Cables rise inside a hollow steel column, and fitters reach them through hand holes in its back. Each hole needs a lid.

What the lid must do:
- Cover an opening 240 mm wide and 340 mm high with 60 mm corner radii. Its centre is the datum.
- Fix to six M6 threads in the 10 mm column plate, 140 mm either side of the centre, at heights −170, 0 and 170 mm.
- Keep out weld spatter and grinding dust. There is no pressure and no water jet.
- Withstand a knock or a person leaning on it.
- Come off and go back often, with one hand tool.
- Stay within 550 mm of width and 440 mm of height. The lowest opening's centre is only 231 mm above the column's foot flange, which juts out behind the wall and is welded to it.

Four openings per column and 40 columns a year make 160 lids.

A flat plate on a flat wall is enough here: spatter and dust need an overlap, not a seal. The lid is 310 × 390 mm, which covers the wall by 35 mm at the sides and 25 mm above and below. The side overlap is wider because the screws sit there, 20 mm outside the opening and 15 mm from the lid's edge.

I choose 3 mm S235, laser cut and painted. It is stiff enough to lean on across a 240 mm opening, and at under 3 kg one hand can hold it while the other turns the screws. It needs no folded rim.

The six holes are 6.6 mm, so the lid drops onto its threads without being forced. The corners are rounded to 20 mm, because people reach past them. That does not blunt the edges, which come sharp from the laser and can cut the hand that holds the lid, so I have them broken by 0.3 mm all round, on both faces, before painting. The model shows them square.

The model, in FreeCAD:

```python
"""Hatch."""

import FreeCAD as App
import Part
from FreeCAD import Vector


def grid(us, vs):
    return [(u, v) for u in us for v in vs]


def row(count, pitch, centre=0):
    return [centre + pitch * (k - (count - 1) / 2) for k in range(count)]


CLEAR = {3: 3.4, 4: 4.5, 5: 5.5, 6: 6.6, 8: 9, 10: 11, 12: 13.5, 16: 17.5, 20: 22}  # ISO 273
HATCH = (240, 340)
HATCH_T = 3
HATCH_SCREWS = grid((-140, 140), row(3, 170))


def pad(w, h, r, a, b):
    box = Part.makeBox(w, b - a, h, Vector(-w / 2, a, -h / 2))
    corners = [e for e in box.Edges if e.BoundBox.YLength > (b - a) / 2]
    return box.makeFillet(r, corners)


def holes(d, a, b, at):
    return [Part.makeCylinder(d / 2, b - a, Vector(x, a, z), Vector(0, 1, 0)) for x, z in at]


# The outer edges are broken by 0.3 on both faces before painting; they are drawn square
part = pad(HATCH[0] + 70, HATCH[1] + 50, 20, 0, HATCH_T)
part = part.cut(holes(CLEAR[6], 0, HATCH_T, HATCH_SCREWS))

result = part
Part.show(result)
```
